A scanning sonar hangs under water between the hulls of an inspection raft. This piece joins it to the four links it swings on.

Take the centre of the link pivots as datum, x forward, z up.
- Links bear on side faces 45 mm apart; pivots at x = ±37.5, z = 0. Their M6 screws enter 9.4 mm.
- The sonar is a 30 mm cylinder in a 1 mm rubber sleeve, 32 over all, with its axis along x at z = -26. The sleeve runs from x = -4 to 40.
- A 42 mm collar on the sonar begins at x = 45.5 and must stay clear.
- A separate jaw closes from below with M3 screws at x = 3 and 33, y = ±19.2. The jaw's top is at z = -26.5, and the screws rise 5.5 mm above it.
- The sonar weighs 0.4 kg, and must come out without unhanging the links.
- Always immersed in sewage. Yearly need: 40.

The links need a long base and the sonar only a short grip, so the piece is a plate with a clamp block under it. The plate is 90 x 45 x 16 mm, which centres the M6 pivot threads in its thickness. It stops at x = 45, half a millimetre short of the sonar's collar.

The clamp block is 44 mm long, as long as the rubber sleeve. Its seat is bored to 31.8 mm for the 32 mm sleeve, so rubber and not metal takes up the difference and grips. The block ends at z = -25.5, 1 mm above the jaw, which leaves the screws something to close.

The M3 threads run up between seat and side with 1.8 mm of metal on each hand. They are 7 mm deep and take 4.5 of screw, enough for 0.4 kg.

It is milled from 6061-T6 and powder coated for the water. The coat cannot cover the threads, and stainless screws in bare aluminium corrode it under water. So the M6 screws go in with jointing paste, which is wiped off the side faces lest the links slip, and the M3 screws with a removable thread locker that fills the thread, put on afresh whenever the sonar has been out. The plate has no drain holes: its flat top has no hollow to drain, and a hole that came out in the seat between x = -4 and 40 would be shut by the rubber sleeve and hold sewage.

The model, in CadQuery:

```python
"""Sonar cradle."""

import cadquery as cq

PITCH = {1.6: 0.35, 2: 0.4, 2.5: 0.45, 3: 0.5, 4: 0.7, 5: 0.8, 6: 1, 8: 1.25}


def under(x, z): return cq.Workplane(cq.Plane((x, 0, z), (1, 0, 0), (0, 0, -1)))


def right(y): return cq.Workplane(cq.Plane((0, y, 0), (1, 0, 0), (0, -1, 0)))


def left(y): return cq.Workplane(cq.Plane((0, y, 0), (1, 0, 0), (0, 1, 0)))


BLOCK_W = 45
LINKS_APART = 75
SHOULDER_THREAD = 11

SPLIT = 0.5
CRADLE_L = 90
CRADLE_T = 16
SONAR_DROP = 26
JAW_X = 18
JAW_L = 44
SONAR_D = 30
LINER_T = 1
LINER_D = SONAR_D + 2 * LINER_T
JAW_BORE, JAW_SPOT = LINER_D - 0.2, (15, 19.2)


def tapped(spots, d, depth):
    """Tools for tapped holes, entered from a plane whose normal points out of the piece. A blind thread has two pitches of core hole under it, and the drill's point."""
    r, core = d / 2, (d - PITCH[d]) / 2
    end = -depth - 2 * PITCH[d]
    tool = (
        cq.Workplane("XZ")
        .polyline([(0, end - 0.6 * core), (core, end), (core, -depth), (r, -depth), (r, 0), (0, 0)])
        .close()
        .revolve(360, (0, 0, 0), (0, 1, 0))
    )
    return spots.eachpoint(tool.val(), useLocalCoordinates=True)


# The powder coat leaves the threads bare: the M3 jaw screws go in with removable thread locker, the pivots' M6 screws with jointing paste.
jaw_screws = tapped(under(JAW_X, SPLIT - SONAR_DROP).rarray(2 * JAW_SPOT[0], 2 * JAW_SPOT[1], 2, 2), 3, 7)
pivots = [(-LINKS_APART / 2, 0), (LINKS_APART / 2, 0)]
pivots_right = tapped(right(-BLOCK_W / 2).pushPoints(pivots), 6, SHOULDER_THREAD + 2)
pivots_left = tapped(left(BLOCK_W / 2).pushPoints(pivots), 6, SHOULDER_THREAD + 2)

jaw = (
    cq.Workplane("XY")
    .center(JAW_X, 0)
    .rect(JAW_L, BLOCK_W)
    .extrude(-(SONAR_DROP - SPLIT))
)
bore = (
    cq.Workplane("YZ", origin=(0, 0, -SONAR_DROP))
    .circle(JAW_BORE / 2)
    .extrude(CRADLE_L / 2, both=True)
)

cradle = (
    cq.Workplane("XY")
    .box(CRADLE_L, BLOCK_W, CRADLE_T)
    .union(jaw)
    .cut(bore)
    .cut(jaw_screws)
    .cut(pivots_right)
    .cut(pivots_left)
)

result = cradle
```
